This is the fixed foot of a floor-standing welding robot; 250 a year. Heights are from the floor, angles from the rear, anticlockwise seen from above.

- Plinth, 600 mm square: six M16 on a 432 mm circle at ±60°, ±112.5°, ±157.5°; 16 mm dowels at ±90°.
- Slewing reducer: 180 mm face at 205 mm; recess 100 × 5 mm; nine M12 on a 134 mm circle, at 0°, 120°, 240° and 28° either side of each; 10 mm dowel at 60°.
- Rotating skirt: 326 mm across, from 218 mm up; a 6 mm gauge notch in its lower edge stands at 0° when the axis is at zero.
- Stop holder, 132 mm out at 90°: key 67.8 × 29.8 mm, from 160 to 193 mm high, inserted from below; two M6 84 mm apart. Blow 38 kN, tangential, 225 mm up.
- Connector panel 164 × 124 mm, 233 mm behind the axis, centred at 108 mm; M5 on 148 × 108 mm.
- Cables: loop reaching 145 mm from the axis, 49 mm passage up the axis, M8 clamp stud 152 mm rearward, shoulder at 168 mm.
- Load: 3,000 N m tilting or slewing. Spatter and dust.

The base must be stiff and heavy low down, and it never moves, so iron's weight loads no drive. Ductile iron also takes a blow. Sand casting gives the barrel, foot and connector box in one piece, and the open underside lets a single core form the room for the cable loop.

The barrel is 336 mm across with a wall of about 14 mm. The foot is 500 mm across and thickens towards the barrel. Spot faces leave 19 mm of iron under each anchor. At 3,000 N m an anchor sees about 4 × 3,000 / (6 × 0.432) = 4.6 kN, and the uneven spacing makes that about 6 kN at the worst one.

The reducer sits on a raised ring with a 99.96 mm spigot, and its bolts go in from below through 23 mm of iron. An 80 mm bore passes the cables.

The stop's window has round ends that take the push of the blow. But the blow lands above the key, and so tips the holder. The window's push then moves up to the key's top edge, 225 - 193 = 32 mm below the blow, which leaves 38 × 0.032 = 1.2 kN m. The two M6 hold the holder up, and one of them also resists the tipping: an 8.8 screw yields at about 13 kN, and some 90 mm from the holder's far edge that is 1.2 kN m too, with nothing in hand. If it stretches, the key jams in the window, which takes the rest. The 18 mm of thread in the iron outlasts the screw, but both screws must be replaced after a crash.

The model, in CadQuery:

```python
"""Base."""

import math
import cadquery as cq

PLAY = 0.04
LEAD_IN = 0.5
STOCK = 3
ZERO_NOTCH, ZERO_DEPTH = 6, 1.3  # at an axis' zero, a 6 mm gauge slides into the notches of both links
RECESS, SPIGOT_BORE = 100, 80
BOLT_CIRCLE, BOLT_CLEARANCE, DOWEL = 134, 13.5, 10
BOLT_ANGLES = [group + step for group in (0, 120, 240) for step in (-28, 0, 28)]
DOWEL_ANGLE = 60
JOINT_DOWEL = 24
WASHER_D = 20  # ISO 7092
AXIS_1_FACE = 205
CLAMP_REACH = 60
CLAMP_STUD = 12
BASE_CLAMP_X = 152
FOOT_D, FOOT_RIM, FOOT_ROOT, BARREL_D, BASE_TOP, BASE_WALL, BASE_DECK = 500, 11, 44, 336, 197, 14, 180
RING_D, BOX_HALF, BOX_TOP, BOX_FACE = 226, 154, 190, 233
ANCHOR_CIRCLE, ANCHOR_ANGLES, ANCHOR_SEAT, ANCHOR_POCKET, FOOT_DOWEL = 432, (60, 112.5, 157.5, 202.5, 247.5, 300), 19, 44, 16
ANCHOR_CLEARANCE = 18
PANEL = (164, 124)
PANEL_Z = 108
PANEL_WINDOW = (128, 96)
PANEL_SCREWS = (148, 108)
STOP_CIRCLE, STOP_FOOT = 264, 160
STOP_LENGTH, STOP_WIDTH, STOP_SCREWS, STOP_THREAD = 68, 30, 84, 18  # the window is long enough for a pin that is bent either way
SKIRT_D = 326


def polar(radius, angle, u=0, v=0):
    return u + radius * math.cos(math.radians(angle)), v + radius * math.sin(math.radians(angle))


def around(d, angles):
    """Points on a bolt circle."""
    return [polar(d / 2, a) for a in angles]


def band(circles, z):
    """The outline that wraps circles (u, v, radius) anticlockwise, at a level."""
    pairs = list(zip(circles, [*circles[1:], circles[0]]))
    normals = [math.degrees(math.atan2(b[1] - a[1], b[0] - a[0]) - math.acos((a[2] - b[2]) / math.dist(a[:2], b[:2]))) for a, b in pairs]
    edges = []
    for k, ((u, v, r), b) in enumerate(pairs):
        start, end = normals[k - 1], normals[k]
        turn = (end - start) % 360
        edges.append(cq.Edge.makeThreePointArc(*(cq.Vector(*polar(r, start + turn * f, u, v), z) for f in (0, 0.5, 1))))
        edges.append(cq.Edge.makeLine(cq.Vector(*polar(r, end, u, v), z), cq.Vector(*polar(b[2], end, *b[:2]), z)))
    return cq.Wire.assembleEdges(edges)


def inset(circles, by):
    return [(u, v, r - by) for u, v, r in circles]


def drafted(circles, start, end, angle):
    """A prism that narrows from start to end."""
    narrow = inset(circles, abs(end - start) * math.tan(math.radians(angle)))
    return cq.Workplane(obj=cq.Solid.makeLoft([band(circles, start), band(narrow, end)], True))


def spun(points):
    """A half section (radius, z) turned about the Z axis."""
    return cq.Workplane("XZ").polyline(points).close().revolve(360, (0, 0, 0), (0, 1, 0))


def rods(points, d, start, end):
    """Upright cylinders from level to level."""
    return cq.Workplane("XY", origin=(0, 0, start)).pushPoints(points).circle(d / 2).extrude(end - start)


def blind_hole(d, depth, drill, drill_depth):
    """A finished hole from the origin upwards, with the drill that went first."""
    return spun([(0, 0), (d / 2, 0), (d / 2, depth), (drill / 2, depth), (drill / 2, drill_depth),
                 (0, drill_depth + drill / 2 / math.tan(math.radians(70)))])


def box_outline(by=0):
    """Plan of the connector box: straight sides, and a back that follows the floor flange."""
    return inset([(20, -BOX_HALF + 30, 30), (170, -BOX_HALF + 18, 18), (212, -72, 24), (212, 72, 24), (170, BOX_HALF - 18, 18), (20, BOX_HALF - 30, 30)], by)


def connector_box():
    """The box with drafted sides, rounded over 7 mm at its top."""
    blend, high, draft = 7, BOX_TOP - 4, 4
    f = blend / math.hypot(high, draft)
    rows = [(BOX_TOP - (1 - t) ** 2 * high * f, blend * t ** 2 - (1 - t) ** 2 * draft * f) for t in (0, 0.25, 0.5, 0.75, 1)]
    wires = [band(box_outline(by), z) for z, by in rows]
    sides = cq.Solid.makeLoft([band(box_outline(-draft), 4), wires[0]], True)
    crown = cq.Solid.makeLoft(wires)
    faces = cq.Workplane(obj=sides).faces("not >Z").vals() + cq.Workplane(obj=crown).faces("not <Z").vals()
    return cq.Workplane(obj=cq.Solid.makeSolid(cq.Shell.makeShell(faces)))


# body
foot, barrel, ring, top = FOOT_D / 2, BARREL_D / 2, RING_D / 2, AXIS_1_FACE + STOCK
section = cq.Sketch().polygon([
    (0, -STOCK), (foot, -STOCK), (foot - 0.5, FOOT_RIM), (barrel + 3, FOOT_ROOT), (barrel - 1, BASE_TOP), (ring, BASE_TOP), (ring - 1, top),
    (RECESS / 2 + 4, top), (RECESS / 2 + 3, top + 4), (0, top + 4), (0, -STOCK)])
for corner, radius in (((foot - 0.5, FOOT_RIM, 0), 4), ((barrel + 3, FOOT_ROOT, 0), 10), ((barrel - 1, BASE_TOP, 0), 6)):
    section = section.reset().vertices(cq.selectors.NearestToPointSelector(corner)).fillet(radius)
body = cq.Workplane("XZ").placeSketch(section.reset()).revolve(360, (0, 0, 0), (0, 1, 0)).union(connector_box())

anchor_pocket = drafted(
    [(ANCHOR_CIRCLE / 2 + 2 + a * (ANCHOR_POCKET + 4 - 16) / 2, b * (ANCHOR_POCKET - 16) / 2, 8) for a, b in ((-1, -1), (1, -1), (1, 1), (-1, 1))],
    ANCHOR_SEAT + 2, FOOT_ROOT, -4)
for angle in ANCHOR_ANGLES:
    body = body.cut(anchor_pocket.rotate((0, 0, 0), (0, 0, 1), angle))

# room
inside, bore = BARREL_D / 2 - BASE_WALL, SPIGOT_BORE / 2 - STOCK
section = (
    cq.Sketch()
    .polygon([(0, -STOCK - 1), (inside + 22, -STOCK - 1), (inside + 21, 12), (inside + 3, 24), (inside - 2, BASE_DECK), (bore + 1, BASE_DECK),
              (bore, AXIS_1_FACE + 8), (0, AXIS_1_FACE + 8), (0, -STOCK - 1)])
    .vertices(cq.selectors.BoxSelector((inside - 3, 10, -1), (inside + 30, BASE_DECK + 1, 1)))
    .fillet(8)
    .reset()
)
box_room = cq.Solid.makeLoft([
    band(box_outline(BASE_WALL - 3), -STOCK - 0.5),
    band(box_outline(BASE_WALL - 1), BOX_TOP - BASE_WALL - 4),
    band(box_outline(BASE_WALL + 1), BOX_TOP - BASE_WALL - 2)], True)
room = cq.Workplane("XZ").placeSketch(section).revolve(360, (0, 0, 0), (0, 1, 0)).union(cq.Workplane(obj=box_room))

clamp_z = PANEL_Z + CLAMP_REACH
slant = math.hypot(1.5, 14)
clamp_boss = spun([(0, clamp_z), (10, clamp_z), (11 + 1.5 / slant, clamp_z + 14 / slant), (12.5, clamp_z + 14), (0, clamp_z + 14)])
room = room.cut(clamp_boss.translate((BASE_CLAMP_X, 0, 0)))

screw_u, window_u = STOP_SCREWS / 2, (STOP_LENGTH - STOP_WIDTH) / 2
STOP_BOSS = [(-screw_u, 0, 11), (-window_u, 0, STOP_WIDTH / 2 + 10), (window_u, 0, STOP_WIDTH / 2 + 10), (screw_u, 0, 11),
             (screw_u, 25, 11), (-screw_u, 25, 11)]  # under the deck, and into the barrel's wall
room = room.cut(drafted(STOP_BOSS, BASE_DECK + 1, STOP_FOOT, 4).translate((0, STOP_CIRCLE / 2, 0)))

base = body.cut(room)

# floor face
base = base.cut(cq.Workplane("XY").circle(FOOT_D / 2 + 2).extrude(-STOCK - 1))

# the face, spigot and cable bore that take a reducer's output flange
hub, face = (RECESS - PLAY) / 2, AXIS_1_FACE
base = base.cut(spun([(hub, face), (RING_D / 2 + 2, face), (RING_D / 2 + 2, face + 8), (hub - LEAD_IN, face + 8), (hub - LEAD_IN, face + 4),
                      (hub, face + 4 - LEAD_IN)]))
base = base.cut(rods([(0, 0)], RECESS + 6, face + 4, face + 8))
BASE_SEAT = AXIS_1_FACE - BASE_DECK - 2
r = SPIGOT_BORE / 2
base = base.cut(spun([(0, face - BASE_SEAT - 6), (r, face - BASE_SEAT - 6), (r, face + 4 - LEAD_IN), (r + LEAD_IN, face + 4),
                      (r + LEAD_IN, face + 5), (0, face + 5)]))

# panel
base = base.cut(cq.Workplane("YZ", origin=(BOX_FACE, 0, PANEL_Z)).rect(PANEL[0] + 4, PANEL[1] + 4).extrude(9).edges("|X").fillet(10))
base = base.cut(cq.Workplane("YZ", origin=(BOX_FACE - 12, 0, PANEL_Z)).rect(*PANEL_WINDOW).extrude(13).edges("|X").fillet(10))

# zero notch and stop window
notch_from, notch_to = SKIRT_D / 2 - 15, BARREL_D / 2
base = base.cut(
    cq.Workplane("XY", origin=((notch_from + notch_to) / 2, 0, BASE_TOP - ZERO_DEPTH))
    .slot2D(notch_to - notch_from + ZERO_NOTCH, ZERO_NOTCH)
    .extrude(ZERO_DEPTH + 0.1)
)
base = base.cut(
    cq.Workplane("XY", origin=(0, STOP_CIRCLE / 2, STOP_FOOT - 2)).slot2D(STOP_LENGTH, STOP_WIDTH).extrude(BASE_TOP - STOP_FOOT + 3)
)

# output flange holes
bolts, seat = around(BOLT_CIRCLE, BOLT_ANGLES), AXIS_1_FACE - BASE_SEAT
base = base.cut(rods(bolts, WASHER_D + 1, seat - 6, seat))
base = base.cut(rods(bolts, BOLT_CLEARANCE, seat - 1, AXIS_1_FACE + 1))
base = base.cut(
    blind_hole(DOWEL, JOINT_DOWEL / 2, DOWEL - 0.2, JOINT_DOWEL / 2 + 1)
    .rotate((0, 0, 0), (1, 0, 0), 180)
    .translate((*polar(BOLT_CIRCLE / 2, DOWEL_ANGLE), AXIS_1_FACE))
)

# foot holes
anchors, dowels = around(ANCHOR_CIRCLE, ANCHOR_ANGLES), around(ANCHOR_CIRCLE, (90, 270))
base = base.cut(rods(anchors, ANCHOR_CLEARANCE, 0, ANCHOR_SEAT + 3))
base = base.cut(rods(dowels, FOOT_DOWEL, 0, ANCHOR_SEAT + 10))
base = base.cut(rods(anchors + dowels, 36, ANCHOR_SEAT, FOOT_ROOT))

# panel screws
base = base.cut(
    cq.Workplane("YZ", origin=(BOX_FACE, 0, PANEL_Z)).rect(*PANEL_SCREWS, forConstruction=True).vertices().circle(5 / 2).extrude(-14)
)

# stop holder screws
stop_screws = [(-screw_u, STOP_CIRCLE / 2), (screw_u, STOP_CIRCLE / 2)]
base = base.cut(rods(stop_screws, 6, STOP_FOOT, BASE_TOP))
base = base.cut(rods(stop_screws, 7, STOP_FOOT + STOP_THREAD, BASE_TOP))

# harness clamp thread, M8
base = base.cut(blind_hole(8, CLAMP_STUD + 2, 6.8, CLAMP_STUD + 2 + 2 * 1.25).translate((BASE_CLAMP_X, 0, clamp_z)))

# deck drains
base = base.cut(rods(around(266, range(0, 360, 60)), 8, BASE_DECK, BASE_TOP + 1))

result = base
```
